- A trough sunk into a robot's deck. A lifting actuator swings in it, and it keeps dust out of the electronics below.
- Datum: front face of the robot, centre plane, floor. y runs rearward, z up.
- Deck: underside at z 105, with an opening 50 wide that ends at y 256.5.
- Front wall: mouth 50 wide from z 66 up, with foam behind it; the trough's end must press the foam at y 4.6.
- Actuator: case 36 across, on an 8 mm cross pin at y 232, z 82. It swings from 11° to 57° above level, pointing forward.
- The actuator's lead plugs into an M8 panel socket with an M10 mounting thread in the right wall at y 241, z 95.
- Room: an air duct lies below z 60, and a connector under the deck starts at y 263.
- Load: up to 1,000 N on the pin.
- 200 a year.

The trough must be dust-tight and carry the actuator's pin, so it is folded from one piece of 1.5 mm DC01 and welded under the steel deck. Floor, two walls and rear end come from one blank. Only the two rear corners are open: each has a 0.2 mm gap and, at its foot, a bend relief 3.5 mm square. The weld must fill both, or dust gets through to the electronics.

Inside it is 50 mm wide, 7 mm clear of the case each side. The floor's top is at z 66. At the lowest swing the case's lower edge comes to z 68.6, so it clears by 2.6 mm. The underside stays 4.5 mm above the air duct.

The pin passes 8 mm holes in both walls. At 1,000 N each wall bears 500 / (8 x 1.5) = 42 MPa, so it needs no bosses. The holes are finished in a jig after folding, which keeps them in line. The right wall has a 10.2 mm hole for the socket. The front end is a plain edge that presses into the foam.

The part in OpenSCAD (millimetres):

```openscad
// Channel.

$fn = 96;
eps = 0.01;

LIGHT = 1.52;  // 16 gauge
HEAVY = 1.9;  // 14 gauge
BEND_R = 2;
LIGHT_R = BEND_R + LIGHT;  // outside of a bend
SEAM = 0.2;  // gap at a welded corner
RIM = 104;
LIMITER = [4, 8, 1];
UNDER_DECK = RIM + LIMITER[2];
CHANNEL_W = 50;
CHANNEL_FLOOR = 66;
CHANNEL_END = 258;
MOUTH_SEAL_T = 4;
MOUTH_SQUEEZE = 1.3;
LEAD_SOCKET = [10, 0.75, 8, 13, 2, 10, 8, 12, 2.5];
SOCKET_PLAY = 0.2;
LIFT_SOCKET_AT = [241, 95];
BASE_Y = 232;
BASE_Z = 82;
PIN_D = 8;

half = CHANNEL_W / 2 - BEND_R;
under = CHANNEL_FLOOR - LIGHT;
front = HEAVY + MOUTH_SEAL_T - MOUTH_SQUEEZE;
back = CHANNEL_END - LIGHT_R;
wall_h = UNDER_DECK - under - LIGHT_R;

function arc(r, from, to) =
    [for (i = [0 : $fn / 4]) let (a = from + (to - from) * i * 4 / $fn) [r * cos(a), LIGHT_R + r * sin(a)]];

// Section of a flat, a right-angle bend and the flange beyond it. The bend starts at the origin, on the outer face.
module fold(flat) {
    polygon(concat(
        [[-flat, 0]],
        arc(LIGHT_R, -90, 0),
        [[LIGHT_R, LIGHT_R + wall_h], [BEND_R, LIGHT_R + wall_h]],
        arc(BEND_R, 0, -90),
        [[-flat, LIGHT]]
    ));
}

// A folded sheet along z; bend and wall are the [start, end] of the bend and of its flange.
module folded(flat, bend, wall) {
    translate([0, 0, bend[0]])
        linear_extrude(bend[1] - bend[0])
            fold(flat);
    translate([0, 0, wall[0]])
        linear_extrude(wall[1] - wall[0])
            translate([BEND_R, LIGHT_R])
                square([LIGHT, wall_h]);
}

// Half of the floor with its side wall.
module side() {
    translate([half, 0, under])
        rotate([90, 0, 0])
            folded(half, [-back, -front], [-CHANNEL_END, -front]);
}

module end_wall() {
    translate([0, back, under])
        rotate([90, 0, 90])
            folded(1, [-half, half], [SEAM - CHANNEL_W / 2, CHANNEL_W / 2 - SEAM]);
}

module channel() {
    difference() {
        union() {
            side();
            mirror([1, 0, 0]) side();
            end_wall();
        }
        translate([0, BASE_Y, BASE_Z])
            rotate([0, 90, 0])
                cylinder(d = PIN_D, h = CHANNEL_W + 2 * LIGHT + 2, center = true);
        translate([-CHANNEL_W / 2 - LIGHT - eps, LIFT_SOCKET_AT[0], LIFT_SOCKET_AT[1]])
            rotate([0, 90, 0])
                cylinder(d = LEAD_SOCKET[0] + SOCKET_PLAY, h = LIGHT + 2 * eps);
    }
}

channel();
```
